Two leads enter the open motor drum of a robot's shoulder through a cast passage, and dust gets through round them. Close the passage.

It is a rectangle 30 × 36 mm with square corners, as cast, through a wall about 12 mm thick. Measured from one of its 30 mm sides, on the middle line, an 11 mm power lead passes at 12 mm and a 5 mm encoder lead at 27 mm. Both leads already have their plugs on when they are laid, and the plugs are larger than the leads.

There is no load beyond the slight movement of the leads. The closure has to come out again when the motor is changed. We build 2,000 robots a year.

A cast passage varies in size and the leads must be able to shift, so a soft block does this better than a fitted plate. It is foam, cut on a steel-rule die from 12 mm sheet, the thickness of the wall.

The block measures 31.6 × 37.6 mm, 0.8 mm over the passage on every side. It holds by its own squeeze and pulls out by hand.

Two holes of 11 and 5 mm fit the leads. The plugs cannot be threaded through them, so a slit runs from the larger hole through the smaller one and out at the far edge. The fitter opens the slit, lays both leads in, and pushes the block home. The passage then presses the slit shut. The slit is a plain cut of no width, made by a single rule. A slit 1 mm wide would take 1 mm of the block's 1.6 mm of squeeze. A cast passage can well come out 1 mm wider, and there such a slit would stand 0.4 mm open and let dust in; with the plain cut, the block keeps 0.6 mm of squeeze even in that passage. The model below shows the cut as a hairline of 0.01 mm.

The part in CadQuery (millimetres):

```python
"""Drum bung. The side of the passage from which the leads are measured lies at y = 6."""

import cadquery as cq


def corners(u0, u1, v0, v1):
    return ((u0, v0), (u1, v0), (u1, v1), (u0, v1))


DRUM_WAY_Y = (6, 42)
DRUM_WAY_R = 15
DRUM_LEADS = [(11, 18), (5, 33)]  # diameter, y
BUNG_T = 12
BUNG_SLIT = 0.01  # a hairline, for a plain cut of no width by a single rule


def bung(plan, r, leads):
    """Foam, a little larger than its way, and slit so that its leads (diameter, place) are laid in."""
    foam = cq.Workplane("XY").polyline(plan).close().offset2D(r, "arc").extrude(BUNG_T)
    for d, y in leads:
        foam = foam.cut(cq.Workplane("XY").moveTo(0, y).circle(d / 2).extrude(BUNG_T))
    slit = corners(-BUNG_SLIT / 2, BUNG_SLIT / 2, leads[0][1], 60)
    return foam.cut(cq.Workplane("XY").polyline(slit).close().extrude(BUNG_T))


TURRET_BUNG = (corners(-DRUM_WAY_R, DRUM_WAY_R, *DRUM_WAY_Y), 0.8, DRUM_LEADS)

result = bung(*TURRET_BUNG)
```
